The robot's eyes: a blue window in the face that glows when the lamp behind it lights. One per toy, 100,000 a year.

Heights are from the window's lower edge, depths forward from the head's seam. The window is 26 wide at the bottom, 33 at 3 mm up and 31 at the top, 7 mm up. In the middle of its lower edge a nose rises 1.5 mm, 8 wide at its foot and 4 on top. The face is 1.4 thick and curved: at 4 mm up its outer surface lies 22.5 forward in the middle and about 18 at the window's sides, where a raised shell adds 0.8 from 14 out. The window's sizes hold 9 forward; from there it opens by 1 degree. The lamp, a 5 mm white LED, is 5.3 up and its tip 9.4 forward.

A child will press on it and the toy falls 850 mm onto hard floors; it must neither crack nor come out.

Light, colour and knocks settle the material: clear blue polycarbonate, injection moulded, so that the tint is in the plastic and can't rub off.

I fit it from inside. A lens fills the window, and behind it a flange, 1.2 mm thick, overlaps the window's edge by about 1 mm all round. A push from outside has to pull the cement apart, while a blow can't knock the lens forward because the flange is wider than the hole. The flange follows the curve of the face's inner wall with 0.06 mm left for cement.

The lens's surface lies 0.3 mm below the face, so a floor square to the face meets the face first. A tilted one can still touch the lens, because the face bulges by up to 0.5 mm between the window's lower and upper edges, and the cement then takes the blow. Before the mould is cut, the lens's surface must go down to 0.5 mm below the face, which leaves the lens 2.2 mm thick. As drawn it is 2.4 mm thick, and its back follows the same curve, which keeps the colour even across the width. The edges taper toward the front, so the piece enters the window easily and leaves its mould.

CAD program (CadQuery, mm):

```python
"""Visor. y runs forward from the head's seam; the window's lower edge is at z = 208."""

import math
import cadquery as cq

WALL = 1.4
DRAFT = math.tan(math.radians(1))
HEAD = [(192.4, -21, 21, -18, 18, 2.3), (194.5, -25, 25, -20.8, 21, 2.3), (199, -26.6, 26.6, -22.3, 23, 2.3), (204, -26.8, 26.8, -22.6, 23.6, 2.3),
        (212, -25.2, 25.2, -21.2, 22.5, 2.2), (217, -22.1, 22.1, -18.6, 20, 2.2), (221, -18.3, 18.3, -14.6, 16, 2.1),
        (224, -12.5, 12.5, -9.5, 10.5, 2), (225.4, -5, 5, -4, 4.5, 2)]
VISOR = [(15.5, 215), (16.5, 211), (13, 208), (4, 208), (2, 209.5)]


def oval(t, a0, a1, b0, b1, fullness):
    """A smooth closed section. It is widest on the seam, where it crosses one."""
    p = 1 - 0.134 * (2 / fullness) ** 2.4
    reach = (4 + 2 * p) / 6
    q = (48 * reach * 2 ** (-1 / fullness) - 1) / 23 - p
    quarter = [(p, q), (q, p), (0, 1)]
    unit = [(u * c - v * s, u * s + v * c) for c, s in ((1, 0), (0, 1), (-1, 0), (0, -1)) for u, v in quarter]

    def across(u, lo, hi):
        mid = 0 if lo < -2.5 and hi > 2.5 else (lo + hi) / 2
        return mid + u / reach * (hi - mid if u > 0 else mid - lo)

    poles = [cq.Vector(across(u, a0, a1), across(v, b0, b1), t) for u, v in unit]
    edges = []
    for first in (0, 3, 6, 9):
        net = [poles[(first + k) % 12] for k in range(-1, 5)]
        points = [(a + b * 4 + c) * (1 / 6) for a, b, c in zip(net, net[1:], net[2:])]
        tangents = [(net[2] - net[0]) * 0.5, (net[5] - net[3]) * 0.5]
        edges.append(cq.Edge.makeSpline(points, tangents=tangents, parameters=[0, 1, 2, 3], scale=False))
    return cq.Wire.assembleEdges(edges)


def eased(rows, count):
    """Rows at even steps on curves that pass through the given ones without overshoot."""
    steps = [math.hypot(b[0] - a[0], max(abs(v - u) for u, v in zip(a[1:5], b[1:5]))) for a, b in zip(rows, rows[1:])]
    rates = [[(v - u) / h for u, v in zip(a, b)] for a, b, h in zip(rows, rows[1:], steps)]
    slopes = [rates[0], *([2 * p * q / (p + q) if p * q > 0 else 0 for p, q in zip(a, b)] for a, b in zip(rates, rates[1:])), rates[-1]]
    run, out = [0], []
    for h in steps:
        run.append(run[-1] + h)
    for i in range(count):
        s = run[-1] * i / (count - 1)
        k = min(sum(r <= s for r in run), len(steps)) - 1
        t, h = (s - run[k]) / steps[k], steps[k]
        out.append(tuple((1 + 2 * t) * (1 - t) ** 2 * a + t * (1 - t) ** 2 * h * p + t * t * (3 - 2 * t) * b + t * t * (t - 1) * h * q
                         for a, b, p, q in zip(rows[k], rows[k + 1], slopes[k], slopes[k + 1])))
    return out


def inner(rows, wall):
    """The rows of the room that a wall leaves inside a body."""
    fine = eased(rows, 160)
    first, last, out = fine[0][0] + wall, fine[-1][0] - wall, []
    for i in range(41):
        t = first + (last - first) * (1 - math.cos(math.pi * i / 40)) / 2
        near = [(r, math.sqrt(wall ** 2 - (r[0] - t) ** 2)) for r in fine if abs(r[0] - t) < wall]
        a0, b0 = (max(r[k] + d for r, d in near) for k in (1, 3))
        a1, b1 = (min(r[k] - d for r, d in near) for k in (2, 4))
        if min(a1 - a0, b1 - b0) > 2:
            out.append((t, a0, a1, b0, b1, near[len(near) // 2][0][5]))
    return out


def grown(rows, by):
    """The rows of a body that stands so much proud of another."""
    return [(t, a0 - by, a1 + by, b0 - by, b1 + by, n) for t, a0, a1, b0, b1, n in rows]


def body(rows):
    """A smooth solid through rows. Its ends have draft along y."""
    def ridge(row, way):
        t, a0, a1, lo, hi, n = row
        mid = (lo + hi) / 2 * (lo > -2.5 or hi < 2.5)
        return t + way * DRAFT * (hi - lo) / 2, a0 + 1.2, a1 - 1.2, mid - 0.5, mid + 0.5, n

    run = eased(rows, 16)
    wires = [oval(*row) for row in run]
    bottom, top = oval(*ridge(run[0], -1)), oval(*ridge(run[-1], 1))
    faces = [face for face in cq.Solid.makeLoft(wires).Faces() if face.geomType() != "PLANE"]
    for a, b in ((bottom, wires[0]), (wires[-1], top)):
        faces += [cq.Face.makeRuledSurface(*edges) for edges in zip(a.Edges(), b.Edges())]
    faces += [cq.Face.makeFromWires(bottom), cq.Face.makeFromWires(top)]
    return cq.Workplane(obj=cq.Solid.makeSolid(cq.Shell.makeShell(faces)))


def both(half):
    """A symmetric outline from its right half."""
    return [*half, *((-a, b) for a, b in reversed(half))]


def inset(points, by):
    """The outline whose sides lie so much further in."""
    turn = math.copysign(1, sum(a[0] * b[1] - a[1] * b[0] for a, b in zip(points, points[1:] + points[:1])))
    out = []
    for before, here, after in zip(points[-1:] + points[:-1], points, points[1:] + points[:1]):
        u, v = (cq.Vector(here) - cq.Vector(before)).normalized(), (cq.Vector(after) - cq.Vector(here)).normalized()
        shift = cq.Vector(-u.y - v.y, u.x + v.x) * (turn * by / (1 + u.dot(v)))
        out.append((here[0] + shift.x, here[1] + shift.y))
    return out


def drafted(points, wide, narrow):
    """An outline that has its size at one place along y and tapers toward another."""
    levels = [(wide, 0), (narrow, abs(wide - narrow) * DRAFT)]
    wires = [cq.Wire.makePolygon([cq.Vector(a, t, b) for a, b in inset(points, by)], close=True) for t, by in levels]
    return cq.Workplane(obj=cq.Solid.makeLoft(wires, ruled=True))


def visor_outer():
    """A lens that fills the face's window, on a flange that is cemented behind it."""
    flange = body(inner(HEAD, WALL + 0.06)).intersect(drafted(inset(both(VISOR), -1.4), 6, 27))
    lens = body(grown(HEAD, -0.3)).intersect(drafted(inset(both(VISOR), 0.05), 7, 27))
    return flange.union(lens)


def visor_hollow():
    return body(inner(HEAD, WALL + 1.3))


outer = visor_outer()
hollow = visor_hollow()

result = outer.cut(hollow)
```
